- Joins a removable landing leg to a drone's frame. Datum: aircraft's centre plane (x outward), leg's middle (y), lower deck's top (z up).
- Decks: faces at z 0 and 46, 3.4 mm holes at (77, 0) and (89, ±5.5). At (82.5, ±5.5) the lower deck has a 3.1 mm hole and slot for location, the upper 3.4 mm holes.
- Canopy: outer face at x 105, notch 19.4 mm wide.
- Leg head: slides up from below; body 22 mm wide, with a rib 27 wide and 4.9 thick, its back at x 110 and ramped over the top 10 mm to push the lock pin in. Its shoulder seats at z 12.
- Lock at z 23, along x: pin with 4 mm nose and 4.9 mm collar, spring 4.8 mm, M6 plug at the inner end. To free the leg, a 4 mm button in its head pushes the pin back to x 109.6; the pressed tip then slides down with the leg.
- Hard landing: 205 N up at x 233.
- Outdoors, grit; 240 a year.

The landing load bends the joint: 205 N x 120 mm from rib to ground is about 25 N m. The T-slot is 50 mm high, but the ramp leaves only 40 mm of the rib's back to bear, so the slot takes this as roughly 620 N at each end of that length, while the block's lower face takes the weight on the leg's shoulder.

The slot has 0.1 mm of play a side and a 1.5 mm chamfered mouth, so the leg finds its way in. The cheeks are hollowed where the rib does not bear.

Inside the canopy the bracket is an I-beam, 18 mm wide to pass the notch and 46 mm high to fill the space between the decks. Its flanges are 10 mm thick where they hold the M3 threads and dowels. The web is 9 mm thick because the lock's M6 thread runs along it and needs 1.5 mm each side; windows above and below that bore save mass.

It is milled from 7075-T6: slot and hollows from outside, beam and lock bore from inside.

CAD program (FreeCAD, mm):

```python
"""Leg bracket. Here z is measured from the ground: the lower deck's top, the brief's z 0, is at z 340."""

import math

import FreeCAD as App
import Part
from FreeCAD import Vector

PITCH = {2: 0.4, 2.5: 0.45, 3: 0.5, 4: 0.7, 6: 1}  # each screw in a metal thread takes medium threadlocker
DOWEL_SEAT = 2.99
PLATE = 2
DECK_Z, BAY = 338, 46  # underside of the lower plate, and the room between the plates
DECK_TOP = DECK_Z + PLATE
UPPER_Z = DECK_TOP + BAY

BRACKET_X, BRACKET_OUT, BRACKET_W, BRACKET_LOW, BRACKET_HIGH = 105.5, 133, 34, 352, 402
HEAD_W = 22
RIB_X = 110
RIB_T = 5
RIB_W = 27
SLIDE_PLAY = 0.1
SLIDE_LEAD = 1.5
BEAM_IN, BEAM_W, BEAM_FLANGE, BEAM_WEB, BEAM_R = 73, 18, 10, 9, 4.5  # the bracket's I-beam between the plates
BEAM_WINDOW, BEAM_WINDOW_R = [(76, 4.5), (102.5, 4.5), (102.5, 20), (93, 20), (93, 12.5), (76, 12.5)], 3.2  # x, and z above and below the lock's bore
JAW_HOLLOW_IN, JAW_HOLLOW_OUT, JAW_HOLLOW_W, JAW_HOLLOW_H, JAW_HOLLOW_R = 117.5, 130.5, 31, 44, 10  # the cheeks are hollowed behind the leg's head
BEAM_SCREWS, BEAM_TAP, BEAM_DOWELS = [(77, 0), (89, 5.5), (89, -5.5)], 7, [(82.5, 5.5), (82.5, -5.5)]
DETENT_Z = 363
DETENT_BORE = 5
DETENT_HOLE = 4.2
DETENT_STOP = 107
DETENT_TAP = 8
BUTTON_RELIEF = 0.7
X = Vector(1, 0, 0)
Y = Vector(0, 1, 0)
Z = Vector(0, 0, 1)


def bore(at, along, d, depth):
    return Part.makeCylinder(d / 2, depth, Vector(*at), along)


def tapped(at, along, d, depth):
    """A blind thread, with three pitches of core hole under it."""
    return bore(at, along, d, depth).fuse(bore(at, along, d - PITCH[d], depth + 3 * PITCH[d]))


def block(x0, x1, y0, y1, z0, z1):
    return Part.makeBox(x1 - x0, y1 - y0, z1 - z0, Vector(x0, y0, z0))


def prism(points, along, radius=0):
    """The outline through the points, extruded, with its corners rounded."""
    solid = Part.Face(Part.makePolygon(points + points[:1])).extrude(along)
    if radius:
        corners = [e for e in solid.Edges if e.tangentAt(e.FirstParameter).cross(along).Length < 1e-6]
        solid = solid.makeFillet(radius, corners)
    return solid


def beam_section():
    """The I-section of the leg bracket, in y and z."""
    web, rim = BEAM_WEB / 2, BEAM_W / 2
    top = BAY / 2
    flange = top - BEAM_FLANGE
    mid = BEAM_R * (1 - math.sqrt(0.5))
    edges = []
    for side in (1, -1):  # up one side and over the top, then down the other and back along the bottom

        def at(y, z):
            return Vector(BEAM_IN, side * y, DECK_TOP + BAY / 2 + side * z)

        edges += [
            Part.makeLine(at(rim, -top), at(rim, -flange)),
            Part.Arc(at(rim, -flange), at(web + mid, mid - flange), at(web, BEAM_R - flange)).toShape(),
            Part.makeLine(at(web, BEAM_R - flange), at(web, flange - BEAM_R)),
            Part.Arc(at(web, flange - BEAM_R), at(web + mid, flange - mid), at(rim, flange)).toShape(),
            Part.makeLine(at(rim, flange), at(rim, top)),
            Part.makeLine(at(rim, top), at(-rim, top)),
        ]
    return Part.Face(Part.Wire(edges))


BEAM_THREADS = [(DECK_TOP, Z, BEAM_SCREWS), (UPPER_Z, Z * -1, BEAM_SCREWS + BEAM_DOWELS)]

slot, groove = HEAD_W / 2 + SLIDE_PLAY, RIB_W / 2 + SLIDE_PLAY
part = block(BRACKET_X, BRACKET_OUT, -BRACKET_W / 2, BRACKET_W / 2, BRACKET_LOW, BRACKET_HIGH)
mouth = [(slot + SLIDE_LEAD, BRACKET_LOW), (slot, BRACKET_LOW + SLIDE_LEAD), (slot, BRACKET_HIGH)]
mouth += [(-y, z) for y, z in reversed(mouth)]
part = part.cut(prism([Vector(RIB_X, y, z) for y, z in mouth], X * (BRACKET_OUT - RIB_X)))
part = part.cut(block(RIB_X, RIB_X + RIB_T, -groove, groove, BRACKET_LOW, BRACKET_HIGH))

# the pressed button's tip slides down here
r = DETENT_BORE / 2
sides = [Vector(RIB_X, y, z) for y, z in [(-r, DETENT_Z), (-r, BRACKET_LOW), (r, BRACKET_LOW), (r, DETENT_Z)]]
tip = Part.Arc(sides[-1], Vector(RIB_X, 0, DETENT_Z + r), sides[0]).toShape()
relief = Part.Face(Part.Wire(Part.makePolygon(sides).Edges + [tip]))
part = part.cut(relief.extrude(X * -BUTTON_RELIEF))

part = part.fuse(beam_section().extrude(X * (BRACKET_X - BEAM_IN))).removeSplitter()
for side in (1, -1):
    window = [Vector(x, -BEAM_W, DETENT_Z + side * z) for x, z in BEAM_WINDOW]
    part = part.cut(prism(window, Y * (2 * BEAM_W), BEAM_WINDOW_R))

middle = (BRACKET_LOW + BRACKET_HIGH) / 2
hollow = [
    Vector(JAW_HOLLOW_IN, y * JAW_HOLLOW_W / 2, middle + z * JAW_HOLLOW_H / 2)
    for y, z in [(-1, -1), (1, -1), (1, 1), (-1, 1)]
]
part = part.cut(prism(hollow, X * (JAW_HOLLOW_OUT - JAW_HOLLOW_IN), JAW_HOLLOW_R))

part = part.cut(bore((BEAM_IN, 0, DETENT_Z), X, DETENT_BORE, DETENT_STOP - BEAM_IN))
part = part.cut(bore((BEAM_IN, 0, DETENT_Z), X, DETENT_HOLE, RIB_X - BEAM_IN))
part = part.cut(bore((BEAM_IN, 0, DETENT_Z), X, 6, DETENT_TAP))
for z, along, points in BEAM_THREADS:
    for x, y in points:
        part = part.cut(tapped((x, y, z), along, 3, BEAM_TAP))
for x, y in BEAM_DOWELS:
    part = part.cut(bore((x, y, DECK_TOP), Z, DOWEL_SEAT, BEAM_TAP))

result = part.removeSplitter()
Part.show(result)
```
